We need a cover for the circuit-board pockets in the robot's cast base, one on each side, so 600 a year. A fitter takes it off to reach the board. Take the pocket's centre as datum, 60 above the floor. The pocket is 128 wide and 64 high. Round it the casting has six M5 threads, at X -69, 0 and 69 and Y ±40. A soft foam gasket, 3 thick and pressed to 2, lies between. The recess in the casting is 190 wide. On one side a drain plug 21 across sits at X 64, Y 63, and must stay clear. The hall is dusty, with splashes, and boots will hit the cover.

The cover has to press a foam gasket evenly and survive boots. A flat plate does both, so it is laser cut from mild steel and needs no tooling.

It measures 160 x 98. That leaves 16 of gasket beside the pocket and 17 above and below it, enough to hold the screws inside the sealing band. The top edge lies at Y 49, and the drain plug's collar begins at 52.5, so one plate fits both sides.

Six 5.5 mm holes match the threads. The plate is 4 thick, for the boots more than for the foam, which presses only lightly. Corners are rounded to 5. Tumbling takes off the sharp edges that a fitter's hands would meet, and paint keeps rust away.

CAD program (FreeCAD, mm):

```python
"""Access plate."""

import FreeCAD as App
import Part
from FreeCAD import Vector

METRIC = {3: (0.5, 2.5, 3.4, 6.5), 4: (0.7, 3.3, 4.5, 8), 5: (0.8, 4.2, 5.5, 10), 6: (1, 5, 6.6, 11), 8: (1.25, 6.8, 9, 15), 10: (1.5, 8.5, 11, 18), 12: (1.75, 10.2, 13.5, 20), 16: (2, 14, 17.5, 26), 20: (2.5, 17.5, 22, 33)}


def grid(xs, ys):
    return [(x, y) for x in xs for y in ys]


ACCESS_PLATE = (160, 98)
ACCESS_THICK = 4
ACCESS_POINTS = grid((-69, 0, 69), (-40, 40))


def panel(size, radius, thick):
    box = Part.makeBox(size[0], size[1], thick, Vector(-size[0] / 2, -size[1] / 2, 0))
    return box.makeFillet(radius, [e for e in box.Edges if e.BoundBox.ZLength > thick / 2])


def drill(piece, points, d, depth):
    """Cuts these through holes in the piece."""
    return piece.cut([Part.makeCylinder(d / 2, depth + 0.4, Vector(x, y, -0.2)) for x, y in points])


size = ACCESS_PLATE
radius = 5
thick = ACCESS_THICK

plate = panel(size, radius, thick)
plate = drill(plate, ACCESS_POINTS, METRIC[5][2], thick)

result = plate
Part.show(result)
```
